When not in use, screw clamps are parked on this piece by tightening them onto it, at one end of a welding table. It spans two angle legs. Measured from mid width, their end flanges run from x = ±211.9 to ±261.9 mm and are 1.9 mm thick, and the inner faces of their side flanges are at ±260 mm; one M6 screw passes through each end flange at ±236.9 mm from outside, its nut on the inside. The clamps weigh up to 50 N in all and need 25 mm of grip beyond the flanges' outer face. The quantity is 3,000 a year.

The clamps need a free edge, and an angle gives one with a single bend. I cut it from 1.52 mm S235 by laser, fold it and powder coat it.

The 30 mm back is 500 mm long and lies behind both end flanges, so the legs stop it from being pulled outward. It ends 10 mm short of the side flanges, clear of the legs' bends.

The ledge is only 420 mm long, so it passes between the flanges with 1.9 mm to spare at each end. It is 33 mm deep. With the back behind a 1.9 mm flange, 29.6 mm stands beyond the outer face, enough for the jaws. Because the ledge is notched at both ends, the back runs on flat behind the legs.

The screw holes are 9 mm. Only the nuts' flanges bear on them, and the extra room takes up error in the distance between the legs. Outer corners are rounded to 2 mm.

The model, in build123d:

```python
"""Clamp rail. The back runs on behind the legs; the ledge stands out between them."""

from build123d import *

SHEET = 1.52
HEAVY_SHEET = 1.9  # 14 gauge: the legs
BEND_R = 2  # inside, on every bend
RELIEF = 1  # the notches at the ledge's ends reach so far past the bend zone
EDGE_R = 2  # exposed corners
WIDE_HOLE = 9  # under a nut's flange, takes up the play between two legs
WIDTH = 520
LEG_X = WIDTH / 2 + HEAVY_SHEET
GAUGE = 25
BOLT_X = LEG_X - GAUGE
RAIL_BACK = 30
RAIL_LEDGE = 33
RAIL_HOLE = 17
RAIL_LENGTH = 500
LEDGE_LENGTH = 420


def bent_section(corners, sheet):
    """A folded strip, from the corners of its outside, anticlockwise."""
    with BuildSketch() as section:
        with BuildLine():
            FilletPolyline(*corners, radius=BEND_R + sheet)
            offset(amount=sheet, side=Side.LEFT)
        make_face()
    return section.sketch


def relief(sheet):
    return sheet + BEND_R + RELIEF


section = bent_section([(-RAIL_LEDGE, 0), (0, 0), (0, RAIL_BACK)], SHEET)
with BuildPart() as rail:
    extrude(Plane.YZ * section, LEDGE_LENGTH / 2, both=True)
    with BuildSketch(Plane.XZ):
        with Locations((0, RAIL_BACK)):
            RectangleRounded(RAIL_LENGTH, RAIL_BACK - relief(SHEET), EDGE_R, align=(Align.CENTER, Align.MAX))
        with Locations((-BOLT_X, RAIL_HOLE), (BOLT_X, RAIL_HOLE)):
            Circle(WIDE_HOLE / 2, mode=Mode.SUBTRACT)
    extrude(amount=SHEET)
    fillet(rail.edges().filter_by(Axis.Z).group_by(Axis.Y)[0], EDGE_R)

result = rail.part
```
